A servo motor's encoder needs a mount at the rear that also houses the motor's lead plugs. From the encoder's seat as zero, the encoder enters with a 50 x 3 mm spigot; its 58 mm flange is held by two clamps on M3 screws, opposite each other at radius 35. The brake housing meets the part 24 mm further forward, with a 52 mm register 10.5 mm deep and four M3 threads at 21 mm from both centre lines. Resolver windings start at 26 mm. A 16 mm coupling spins on the axis at 3000 rpm, and no lead may touch it. Two plug pairs, each up to 24 x 5.4 x 19 mm with its latch, need a fixed place beside it, within reach once the encoder is off, and their leads arrive from the front. Both joints must resist splashing coolant. Make 400 a year.

I mill this from a 60 mm square block of 6061-T6 in two set-ups, one from each end.

From the encoder's side a 50 mm recess, 22.5 mm deep, takes the encoder's spigot and gives room for the plugs. A guard tube is left standing in its middle. Its 18 mm bore clears the coupling by 1 mm all round, and two flats 21 mm apart give the plug pairs a seat on which a cable tie holds them. The tube starts at 3.5 mm, as the coupling does, and leaves a gap of 0.5 mm to the encoder's spigot. If it started at 4 mm, the gap would be 1 mm, and a slack lead, the thinnest being 0.8 mm, could slip through and touch the coupling.

A 2.5 mm web carries the tube and ends 1 mm short of the resolver windings. Two curved windows, 11 mm wide, let the leads through it.

Toward the brake housing a 51.96 mm spigot, 4.5 mm long, centres the part. It has an O-ring groove outside, and the recess has one inside for the encoder's spigot. The four screw heads are sunk 5 mm, because the encoder's flange partly covers them.

The model, in FreeCAD:

```python
"""Rear shield."""

import math

import FreeCAD as App
import Part
from FreeCAD import Vector

PLAY = 0.04  # a spigot under its bore
LEAD = 0.5  # lead-in chamfers
EDGE = 0.3  # broken edges
CORD_GROOVE_W = 1.4
CORD_GROOVE_DEEP = 0.8
CORD_AT = 1.2  # from a spigot's root to its groove
PITCH = {2: 0.4, 2.5: 0.45, 3: 0.5, 4: 0.7}
M3_CLEAR = 3.4
M3_BORE = 6
DRILL_POINT = 140
REAR_L = 24
BLOCK_W = 60
ROOM_D = 52
RECESS_D, RECESS_CORD_AT = 50, 0.9
REAR_SPIGOT_L, REAR_SPIGOT_BORE, WEB_AT, WEB_T = 4.5, 48, 22.5, 2.5
GUARD_D, GUARD_AF, GUARD_BORE, GUARD_AT = 24, 21, 18, 3.5  # a tube that keeps the leads off the coupling, its gap to the encoder's spigot less than a lead; the plugs are tied on its flats
WINDOW_R, WINDOW_W, WINDOW_ANGLE = 18.5, 11, 42
REAR_SCREW_AT = 21
REAR_SINK = 5
CLAMP_R = 35
CLAMP_ANGLE = -40
CLAMP_THREAD = 7


def polar(r, angle, side=0):
    """The point r out at that angle, and side to the left of it."""
    c, s = math.cos(math.radians(angle)), math.sin(math.radians(angle))
    return (r * c - side * s, r * s + side * c)


def ring_of(r, count, start=0):
    return [polar(r, start + 360 / count * k) for k in range(count)]


REAR_HOLES = [(x * REAR_SCREW_AT, y * REAR_SCREW_AT) for x, y in ((1, 1), (-1, 1), (-1, -1), (1, -1))]
CLAMP_HOLES = ring_of(CLAMP_R, 2, CLAMP_ANGLE)


def section(points):
    """Half a section to revolve about z, from (diameter, z) corners."""
    corners = [Vector(d / 2, 0, z) for d, z in points]
    return Part.Face(Part.makePolygon(corners + corners[:1]))


def revolve(half):
    return half.revolve(Vector(0, 0, 0), Vector(0, 0, 1), 360)


def annulus(inner, outer, z0, z1):
    return section([(inner, z0), (outer, z0), (outer, z1), (inner, z1)])


def cord_groove(bore, root, way):
    """The O-ring's groove in a spigot that stands from z = root, upward (way 1) or downward."""
    return annulus(bore - 2 * CORD_GROOVE_DEEP, bore, root + way * CORD_AT, root + way * (CORD_AT + CORD_GROOVE_W))


def spigot(d, root, end, lead=LEAD):
    return section([(0, root), (d, root), (d, end - math.copysign(lead, end - root)), (d - 2 * lead, end), (0, end)])


def bore(d, mouth, floor, lead=LEAD):
    return section([(0, mouth), (d + 2 * lead, mouth), (d, mouth + math.copysign(lead, floor - mouth)), (d, floor), (0, floor)])


def drilled_depth(d, thread):
    return thread + 3 * PITCH[d]


def tapped_hole(d, thread):
    """What drill and tap take out of a blind hole whose mouth is at the origin."""
    core, deep = d - PITCH[d], drilled_depth(d, thread)
    return revolve(section([(0, 0), (d, 0), (d, -thread), (core, -thread), (core, -deep), (0, -deep - core / 2 / math.tan(math.radians(DRILL_POINT / 2)))]))


def window(way):
    """A curved slot through the web, its middle at that angle."""
    def at(r, angle, side=0):
        return Vector(*polar(r, angle, side), WEB_AT)

    half = WINDOW_W / 2
    inner, outer = WINDOW_R - half, WINDOW_R + half
    start, end = way - WINDOW_ANGLE, way + WINDOW_ANGLE
    arcs = [
        Part.Arc(at(outer, start), at(outer, way), at(outer, end)),
        Part.Arc(at(outer, end), at(WINDOW_R, end, half), at(inner, end)),
        Part.Arc(at(inner, end), at(inner, way), at(inner, start)),
        Part.Arc(at(inner, start), at(WINDOW_R, start, -half), at(outer, start)),
    ]
    return Part.Face(Part.Wire([arc.toShape() for arc in arcs])).extrude(Vector(0, 0, WEB_T))


top = REAR_L + REAR_SPIGOT_L
shield = Part.makeBox(BLOCK_W, BLOCK_W, REAR_L, Vector(-BLOCK_W / 2, -BLOCK_W / 2, 0))
shield = shield.makeChamfer(EDGE, [e for e in shield.Edges if abs(e.CenterOfMass.z - REAR_L / 2) > 1])
shield = shield.fuse(revolve(spigot(ROOM_D - PLAY, REAR_L, top))).removeSplitter()
shield = shield.cut(revolve(cord_groove(ROOM_D, REAR_L, 1)))
shield = shield.cut(revolve(annulus(0, REAR_SPIGOT_BORE, WEB_AT + WEB_T, top)))
shield = shield.cut(revolve(bore(RECESS_D, 0, WEB_AT, EDGE)))
shield = shield.cut(revolve(annulus(0, RECESS_D + 2 * CORD_GROOVE_DEEP, RECESS_CORD_AT, RECESS_CORD_AT + CORD_GROOVE_W)))

guard_l = WEB_AT - GUARD_AT
guard = Part.makeCylinder(GUARD_D / 2, guard_l, Vector(0, 0, GUARD_AT))
guard = guard.common(Part.makeBox(RECESS_D, GUARD_AF, guard_l, Vector(-RECESS_D / 2, -GUARD_AF / 2, GUARD_AT)))
shield = shield.fuse(guard).removeSplitter()
shield = shield.cut(Part.makeCylinder(GUARD_BORE / 2, top))

for way in (0, 180):
    shield = shield.cut(window(way))
for x, y in REAR_HOLES:
    shield = shield.cut(Part.makeCylinder(M3_CLEAR / 2, REAR_L, Vector(x, y, 0)))
    shield = shield.cut(Part.makeCylinder(M3_BORE / 2, REAR_SINK, Vector(x, y, 0)))
clamp_hole = tapped_hole(3, CLAMP_THREAD).rotated(Vector(0, 0, 0), Vector(1, 0, 0), 180)
for x, y in CLAMP_HOLES:
    shield = shield.cut(clamp_hole.translated(Vector(x, y, 0)))

result = shield
Part.show(result)
```
